In a robot's carton gripper, this piece links the clamp cylinder to the moving jaw. It travels 50 mm. Take x = 0 at the cylinder's lug and y = 0 on the centre line; x points outward.

On top it meets:
- the lug, 10 mm thick, with M6 threads at x = 0, y = ±18;
- four guide carriages centred at x = 15 and 80, y = ±180, each with M4 threads on a 26 mm square.

Below hang two 40 mm square jaw posts at x = 134, y = ±124, each with one M8 thread in its end.

The cylinder pulls with 630 N. The carton answers on the posts about 320 mm below this piece. Every gram counts against the robot's payload. The gripper works indoors, and we build 300 a year.

All neighbours sit on two parallel faces, so a flat plate will do. I take 10 mm 6061-T6, laser-cut, chamfered, drilled in a jig and anodised. The jig matters because sixteen carriage screws must line up.

The plate is 169 × 404 mm, just enough to cover carriages and posts. A 100 × 160 mm window in the middle saves about 0.4 kg and leaves 244 mm of width beside it.

That is the section to check. The carton's reaction gives 630 × 0.32 = 202 N m, which passes from the posts to the outer carriages. On 244 × 10²/6 = 4,067 mm³, the stress is 50 MPa, well below what this alloy bears.

Holes are plain: 4.5 mm for the carriages, 6.6 mm for the lug and 9 mm for the posts. The threads are in the neighbours.

The part in build123d (millimetres):

```python
"""Sledge. The lug's screws, x = 0 in the brief, lie at x = 285 here; z = 0 is the underside, on which the posts hang."""

from collections import namedtuple
from build123d import *

STOCK = 3  # machining stock on castings
LEAD = 0.5  # lead-in chamfers
EDGE_BREAK = 0.4  # on the open cut edges of castings and of plates too large for the tumbler
CLEAR = {3: 3.4, 4: 4.5, 5: 5.5, 6: 6.6, 8: 9, 10: 11, 12: 13.5, 16: 17.5, 20: 22}
Facing = namedtuple("Facing", "name plane size stock void", defaults=(STOCK + 3, 0))  # size: a diameter, or (length, width)
Seat = namedtuple("Seat", "name plane d depth cored fit", defaults=(0, True))
Holes = namedtuple("Holes", "name plane points d depth kind sink through", defaults=("drill", None, False))  # sink: (diameter, height) above the plane
Slot = namedtuple("Slot", "name plane w length depth")  # along the plane's x
Rim = namedtuple("Rim", "name plane d")  # the broken edge of a round face


def up(z, x=0, y=0):
    return Plane((x, y, z), (1, 0, 0), (0, 0, 1))


def front(x, y=0, z=0):
    return Plane((x, y, z), (0, 0, 1), (1, 0, 0))


def grid(us, vs):
    return [(u, v) for u in us for v in vs]


def both(v):
    return -v, v


def outline(points):
    """A sketch through corners (u, v) or (u, v, radius)."""
    if sum(a[0] * b[1] - a[1] * b[0] for a, b in zip(points, [*points[1:], points[0]])) < 0:
        points = points[::-1]
    with BuildSketch() as shape:
        with BuildLine():
            Polyline(*[p[:2] for p in points], close=True)
        make_face()
        for p in points:
            if len(p) > 2 and p[2]:
                fillet(shape.vertices().sort_by_distance((p[0], p[1], 0))[0], p[2])
    face = shape.face()
    return face if face.normal_at().Z > 0 else -face


def revolved(points, plane=Plane.XY):
    """The profile (radius, height) turned about the plane's normal."""
    with BuildPart() as body:
        revolve(Plane.XZ * outline(points), Axis.Z)
    return plane * body.part


def prism(points, plane, height, taper=0, edge=0):
    """An outline raised from the plane, with draft and a rounded top edge."""
    with BuildPart() as body:
        extrude(outline(points), height, dir=(0, 0, 1), taper=taper)
        if edge:
            fillet(body.faces().sort_by(Axis.Z)[-1].edges(), edge)
    return plane * body.part


def oblong(u0, u1, v0, v1, r=0):
    return [(u0, v0, r), (u1, v0, r), (u1, v1, r), (u0, v1, r)]


def rod(d, z0, z1, plane=Plane.XY):
    return plane * Solid.make_cylinder(d / 2, z1 - z0, Plane.XY.offset(z0))


def machine(*features):
    """Cuts facings, seats, holes, slots, rims and keyways into the part that is being built."""
    for f in features:
        if isinstance(f, Facing):
            tool = prism(oblong(*both(f.size[0] / 2), *both(f.size[1] / 2), 10), f.plane, f.stock) if isinstance(f.size, tuple) else rod(f.size, 0, f.stock, f.plane)
            add(tool, mode=Mode.SUBTRACT)
        elif isinstance(f, Seat):
            r, c = f.d / 2, LEAD * f.fit
            add(revolved([(0, -f.depth), (r, -f.depth), *([(r, -c)] if c else []), (r + c, 0), (0, 0)], f.plane), mode=Mode.SUBTRACT)
        elif isinstance(f, Holes):
            head = [(f.sink[0] / 2, 0), (f.sink[0] / 2, f.sink[1]), (0, f.sink[1])] if f.sink else [(0, 0)]
            point = 0.3 * f.d * (f.kind == "ream" and not f.through)
            hole = revolved([(0, -f.depth - point), (f.d / 2, -f.depth), (f.d / 2, 0), *head])
            with Locations(*[f.plane.location * Pos(*p) for p in f.points]):
                add(hole, mode=Mode.SUBTRACT)
        elif isinstance(f, Rim):
            r = f.d / 2 - EDGE_BREAK
            add(revolved([(r - 1, 1), (r + 1 + EDGE_BREAK, -1 - EDGE_BREAK), (r + 3 + 2 * EDGE_BREAK, 1)], f.plane), mode=Mode.SUBTRACT)
        elif isinstance(f, Slot):
            with BuildSketch(f.plane) as slot:
                SlotOverall(f.length, f.w)
            extrude(slot.sketch, -f.depth, mode=Mode.SUBTRACT)
            chamfer(edges(Select.LAST).filter_by(f.plane).sort_by(Axis(f.plane.origin, f.plane.z_dir))[-4:], LEAD)
        else:
            with BuildSketch(front(f.d / 2 - f.key.sunk, z=f.z)) as slot:
                SlotOverall(f.key.length, f.key.w)
            extrude(slot.sketch, f.key.h, dir=(1, 0, 0), mode=Mode.SUBTRACT)


Plate = namedtuple("Plate", "corners t windows holes", defaults=((), ()))  # cut flat; corners: a diameter or an outline


def plate(p, broken=False):
    """broken: with the edges of its outline and windows chamfered on both sides."""
    with BuildPart() as flat:
        with BuildSketch():
            if isinstance(p.corners, list):
                add(outline(p.corners))
            else:
                Circle(p.corners / 2)
            for window in p.windows:
                add(outline(window), mode=Mode.SUBTRACT)
        extrude(amount=p.t)
        if broken:
            chamfer(flat.faces().filter_by(Plane.XY).edges(), EDGE_BREAK)
        machine(*p.holes)
    return flat.part


def cut_holes(t, points, d):
    return Holes("holes", up(t), points, d, t, "cut", None, True)


def around(centres, points):
    return [(x + u, y + v) for x, y in centres for u, v in points]


PROFILE = 40
PLATE_T = 10
JAW_T = 6
PAD_T = 10
BEAM_Y = 180
GRIP_HALF = BEAM_Y + PROFILE / 2
CARTON_X = (-454, 383)
GUIDE_CARS = (300, 365)
GUIDE_TAPS = grid(both(13), both(13))
UPRIGHT_X = CARTON_X[1] + PAD_T + JAW_T + PROFILE / 2
UPRIGHT_Y = 124
CLAMP_FACE = 240
CLAMP_SPARE = 10
CLAMP_SHOULDER = 30 + CLAMP_SPARE
LUG_X, LUG_SCREWS = CLAMP_FACE + CLAMP_SHOULDER, both(18)
SLEDGE_CARS, SLEDGE_LUG, SLEDGE_UPRIGHTS = around(grid(GUIDE_CARS, both(BEAM_Y)), GUIDE_TAPS), grid([LUG_X + PLATE_T / 2], LUG_SCREWS), grid([UPRIGHT_X], both(UPRIGHT_Y))
SLEDGE = Plate(oblong(LUG_X - 10, UPRIGHT_X + PROFILE / 2, *both(GRIP_HALF + 2), 6), PLATE_T, [oblong(315, 415, *both(80), 15)],
               [cut_holes(PLATE_T, SLEDGE_LUG, CLEAR[6]), cut_holes(PLATE_T, SLEDGE_UPRIGHTS, CLEAR[8]), Holes("guide cars", up(PLATE_T), SLEDGE_CARS, CLEAR[4], PLATE_T, through=True)])

with BuildPart() as piece:
    add(plate(SLEDGE, broken=True))

result = piece.part
```
